This is the right-hand wall of a ball robot's chassis; a launcher hangs between it and the left wall. Sizes are x outward from the wall's inner face, y from the middle (rear positive), z from the floor.

- Leg hinge: x 52, z 345, in two 14 mm holes whose outer faces are at y ±112. Up to 400 N each.
- This leg's levelling rod swings on a stud in a 10 mm hole through the rear flange, at x 14, z 330.
- The other leg's actuator pulls inward with up to 700 N on two 10 mm bushes at y 9.5, z 130 and 160.
- This leg's link passes through at y −9.5, z 192 to 242.
- Launcher pivot: 14 mm bush at y −24, z 488. Its gearmotor's shaft is at y 48.7, z 415.3.
- Floor: M5 at y −60, 0, 60, z 112. Back wall: M5 at y 74, z 215, 300, 385, 556. Cross bar: M6 at y −88, z 243.
- Deck: M4 at x −14, y ±56, under z 607.
- A computer and the side cover are screwed to the outside, and two M4 tilt stops to the inside, at y/z 44.2/506.6 and −43.8/420.2.
- 2,000 a year.

Nearly everything bolts to this wall, in three directions: sideways, across at the hinge, and upward at the deck. One bent sheet gives all three faces. I use 3 mm 5052-H32, which bends to a 3 mm inside radius without cracking, and laser cutting places every hole without tooling.

Both long edges are bent outward, which makes the wall a channel, stiff against the actuator's pull. Each flange grows into an ear for the hinge. The ear is loaded in its own plane: even 400 N straight up, 36 mm outside the flange's edge, gives about 9 MPa at a root 58 mm high, and about 11 in the rear ear, where the levelling rod's hole cuts the root. A tab bent inward at the top carries the deck.

Windows save mass and let the link and cables through. Clinched nuts take the M4 screws of the computer and the deck, and the cover's M4 spacers. The tilt stops' screws are countersunk, because computer and gearmotor lie over them. Reaming follows bending, and then comes anodising. The nuts are pressed in last, because the bath would attack their steel.

CAD program (CadQuery, mm):

```python
"""Right frame. Here x is measured from the robot's middle, so the wall's inner face is at x = 100."""

import math
import cadquery as cq

REST_Z = 142
POD_Y = 26
POD_Z = 576
POD_SCREWS = [(POD_Y - 43, POD_Z), (POD_Y + 43, POD_Z)]
BOWL_Z = 610
DECK_SCREWS = [(x, y) for x in (-86, 86) for y in (-56, 56)]
HINGE_X = 152
HINGE_Z = 345
TUBE_Y = 73
COLLAR_SPIGOT = 14
LINK_Y = -9.5
ROD_OFFSET = (-38, -15)
ACTUATOR_AT = (-82, 150)
STEM_BUSH = (10, 15)
SHEET, BEND_R = 3, 3
FRAME_X, FRAME_Y, FLANGE_X, EAR_R = 100, 112, 115.5, 18  # the side frames' inner faces, their half width, their flanges' edge
CLEVIS_SCREWS = (-20, 10)
WHEEL_D = 165
AXLE_FLAT = 7
FLOOR_Z = WHEEL_D / 2 + AXLE_FLAT
FLOOR_SCREWS = [(y, 112) for y in (-60, 0, 60)]
BACK_SCREWS = [(74, z) for z in (215, 300, 385, 556)]
TIE_AT = (-88, 243)
COMPUTER_HOLES = [(u, v) for u in (-43, 43) for v in (-33, 33)]
COMPUTER_AT = (38, 505)
GEARBOX_BOSS = 13
GEARBOX_HOLES = [(u, v) for u in (-35, 13) for v in (-15, 15)]
PIVOT = (-24, 488)
PITCH_STOPS = (1, 48)
STOP_D, STOP_REACH, STOP_SINK = 10, 70, 9  # two posts on the right frame, which the sector's edges meet; their screws are countersunk
PIVOT_HOLE = 14
MODULE = 1.5
PINION_TEETH = 17
SECTOR_TEETH = 120
PINION_ANGLE = -45
BACKLASH = 0.15
SECTOR_SPAN = range(-17, 4)
SECTOR_HEEL = 12.4
CLINCH = {4: (5.4, 7.9, 2), 5: (6.4, 8.7, 2)}  # self-clinching nuts: hole, body, height


def polar(r, angle, about=(0, 0)):
    return about[0] + r * math.cos(math.radians(angle)), about[1] + r * math.sin(math.radians(angle))


PINION_AT = polar(MODULE * (PINION_TEETH + SECTOR_TEETH) / 2, PINION_ANGLE, PIVOT)
STUD_SPIGOT = 10


def bend(plane, x, y, length, sx, sy):
    """The quarter ring of a bend in the plane, round the point x, y, in the quadrant sx, sy."""
    outer, mid = BEND_R + SHEET, math.sqrt(0.5)
    return (
        plane.moveTo(x + sx * BEND_R, y)
        .lineTo(x + sx * outer, y)
        .threePointArc((x + sx * outer * mid, y + sy * outer * mid), (x, y + sy * outer))
        .lineTo(x, y + sy * BEND_R)
        .threePointArc((x + sx * BEND_R * mid, y + sy * BEND_R * mid), (x + sx * BEND_R, y))
        .close()
        .extrude(length)
    )


def around(centre, spots):
    return [(centre[0] + u, centre[1] + v) for u, v in spots]


FRAME_TOP, FLANGE_Z, TAB_Y = BOWL_Z - 3, (128, 586), 70
WEB_Y, TURN = FRAME_Y - SHEET - BEND_R, SHEET + BEND_R

# The M4 press nuts of the web: y, z
FRAME_NUTS = [*POD_SCREWS, (-TUBE_Y, REST_Z), (TUBE_Y, REST_Z), *around(COMPUTER_AT, COMPUTER_HOLES)]

SECTOR_ENDS = [360 * n / SECTOR_TEETH for n in (SECTOR_SPAN[0], SECTOR_SPAN[-1])]
HEEL = [polar(SECTOR_HEEL, a) for a in (SECTOR_ENDS[1] + 90, SECTOR_ENDS[0] - 90)]


def sector_roots():
    """The outer root corners of the sector's first and last tooth: involute, 20 degrees, thinned by the backlash."""
    pitch = MODULE * SECTOR_TEETH / 2
    base, root = pitch * math.cos(math.radians(20)), pitch - 1.25 * MODULE

    def involute(r):
        a = math.acos(min(base / r, 1))
        return math.degrees(math.tan(a) - a)

    half = 90 / SECTOR_TEETH - math.degrees(BACKLASH / 2 / pitch) + involute(pitch) - involute(max(base, root))
    return polar(root, SECTOR_ENDS[0] - half), polar(root, SECTOR_ENDS[1] + half)


def pitch_stops():
    """The y and z of the two posts that the sector's upper and lower edge meet."""
    first, last = sector_roots()
    posts = []
    for heel, root, side, pitch in zip(HEEL, (last, first), (90, -90), PITCH_STOPS):
        way = math.degrees(math.atan2(root[1] - heel[1], root[0] - heel[0]))
        x, y = polar(STOP_D / 2, way + side, polar(STOP_REACH, way, heel))
        posts.append(polar(math.hypot(x, y), math.degrees(math.atan2(y, x)) - pitch, PIVOT))
    return posts


windows = [(-12, 349, 140, 46, 8), (LINK_Y, 217, 26, 50, 8), (-12, 288, 140, 46, 12), (-68, 540, 44, 60, 12), (-74, 436, 32, 70, 12), (-60, 192, 48, 56, 12)]
top = FRAME_TOP - TURN
web = [
    (-WEB_Y, FLANGE_Z[0]), (4 - WEB_Y, FLANGE_Z[0]), (4 - WEB_Y, FLOOR_Z + 7),
    (WEB_Y - 4, FLOOR_Z + 7), (WEB_Y - 4, FLANGE_Z[0]), (WEB_Y, FLANGE_Z[0]),
    (WEB_Y, FLANGE_Z[1]), (TAB_Y + 4, top - 4), (TAB_Y, top - 4), (TAB_Y, top),
    (-TAB_Y, top), (-TAB_Y, top - 4), (-TAB_Y - 4, top - 4), (-WEB_Y, FLANGE_Z[1]),
]

# Web
frame = (
    cq.Workplane("YZ", origin=(FRAME_X, 0, 0))
    .polyline(web)
    .close()
    .extrude(SHEET)
    .faces(">X")
    .workplane(origin=(0, 0, 0))
    .pushPoints(FRAME_NUTS)
    .hole(CLINCH[4][0])
    .pushPoints(FLOOR_SCREWS + BACK_SCREWS)
    .hole(5.5)
    .pushPoints([TIE_AT])
    .hole(6.6)
    .pushPoints([PIVOT])
    .hole(PIVOT_HOLE)
    .pushPoints([(-LINK_Y, ACTUATOR_AT[1] + z) for z in CLEVIS_SCREWS])
    .hole(STEM_BUSH[0])
    .pushPoints([PINION_AT])
    .hole(GEARBOX_BOSS + 0.3)
    .pushPoints(around(PINION_AT, GEARBOX_HOLES))
    .hole(4.5)
    .pushPoints(pitch_stops())
    .cskHole(4.5, STOP_SINK, 90)
)
for y, z, w, h, r in windows:
    frame = frame.cut(cq.Workplane("YZ", origin=(FRAME_X, y, z)).rect(w, h).extrude(SHEET).edges("|X").fillet(r))

# Flanges with the hinge's ears
ear = [
    (FRAME_X + TURN, FLANGE_Z[0]), (FLANGE_X, FLANGE_Z[0]), (FLANGE_X, HINGE_Z - 29),
    polar(EAR_R, -73, (HINGE_X, HINGE_Z)), polar(EAR_R, 73, (HINGE_X, HINGE_Z)),
    (FLANGE_X, HINGE_Z + 29), (FLANGE_X, FLANGE_Z[1]), (FRAME_X + TURN, FLANGE_Z[1]),
]
for way in (-1, 1):
    flange = (
        cq.Workplane("XZ", origin=(0, way * FRAME_Y + (SHEET if way < 0 else 0), 0))
        .polyline(ear)
        .close()
        .extrude(SHEET)
        .moveTo(HINGE_X, HINGE_Z)
        .circle(EAR_R)
        .extrude(SHEET)
        .moveTo(HINGE_X, HINGE_Z)
        .circle(COLLAR_SPIGOT / 2)
        .cutBlind(SHEET)
    )
    if way > 0:
        flange = flange.moveTo(HINGE_X + ROD_OFFSET[0], HINGE_Z + ROD_OFFSET[1]).circle(STUD_SPIGOT / 2).cutBlind(SHEET)
    corner = bend(cq.Workplane("XY", origin=(0, 0, FLANGE_Z[0])), FRAME_X + TURN, way * WEB_Y, FLANGE_Z[1] - FLANGE_Z[0], -1, way)
    frame = frame.union(corner).union(flange)

# Top tab
tab = (
    cq.Workplane("XY", origin=(76, 0, FRAME_TOP - SHEET))
    .box(FRAME_X - BEND_R - 76, 2 * TAB_Y, SHEET, centered=(False, True, False))
    .faces(">Z")
    .workplane(origin=(0, 0, 0))
    .pushPoints([(x, y) for x, y in DECK_SCREWS if x > 0])
    .hole(CLINCH[4][0])
)
frame = frame.union(bend(cq.Workplane("XZ", origin=(0, TAB_Y, 0)), FRAME_X - BEND_R, top, 2 * TAB_Y, 1, 1)).union(tab)

result = frame
```
